On the drive shaft of a pool robot a toothed belt runs close to the pulley's inner end and must not wander off it. This part closes that end. The shaft is 8 mm across and has a 10 mm shoulder; the pulley's face lies 1.5 mm from that shoulder, and the part sits between them. The belt's back runs at a radius of 16.5 mm. Behind the shoulder, 0.5 mm away, stands the fixed nose of a housing that must not be touched. Everything turns at 62 rpm in chlorinated water, in both directions. The belt only brushes against the part now and then. 20,000 a year.

With the pulley's end open, its teeth can be moulded by a plain pull, and a separate disc serves as the flange. The disc is acetal, which doesn't corrode and lets the belt's edge slide.

It is 36 mm across, so it stands 1.5 mm above the belt's back. At the middle it is 1.5 mm thick and fills the gap between shoulder and pulley. From a radius of 16 mm outward its belt side slopes away to a rim of 0.9 mm, which leads a straying belt back in. The other side is flat and keeps its distance from the housing.

The 8.2 mm bore slips over the shaft. Nothing has to drive the disc, so it has no key. The flat side is also the mould's parting face, which keeps the tool simple.

The model, in build123d:

```python
"""Pulley washer."""

from functools import cache
from build123d import *

BELT_FLANGE_D = 36


def outline(points, plane=Plane.XY):
    return Face(Wire.make_polygon([plane.from_local_coords(p) for p in points]))


def profile(points):
    """A half section (radius, height) to revolve about Z; a third number rounds that corner."""
    face = outline([p[:2] for p in points], Plane.XZ)
    for r, z, rounding in (p for p in points if p[2:]):
        face = face.fillet_2d(rounding, [face.vertices().sort_by_distance((r, 0, z))[0]])
    return face


def turned(points):
    with BuildPart() as part:
        revolve(profile(points), Axis.Z)
    return part.part


@cache
def make_pulley_washer():
    rim = BELT_FLANGE_D / 2
    return turned([(4.1, 0), (rim, 0), (rim, 0.9), (rim - 2, 1.5), (4.1, 1.5)])


result = make_pulley_washer()
```
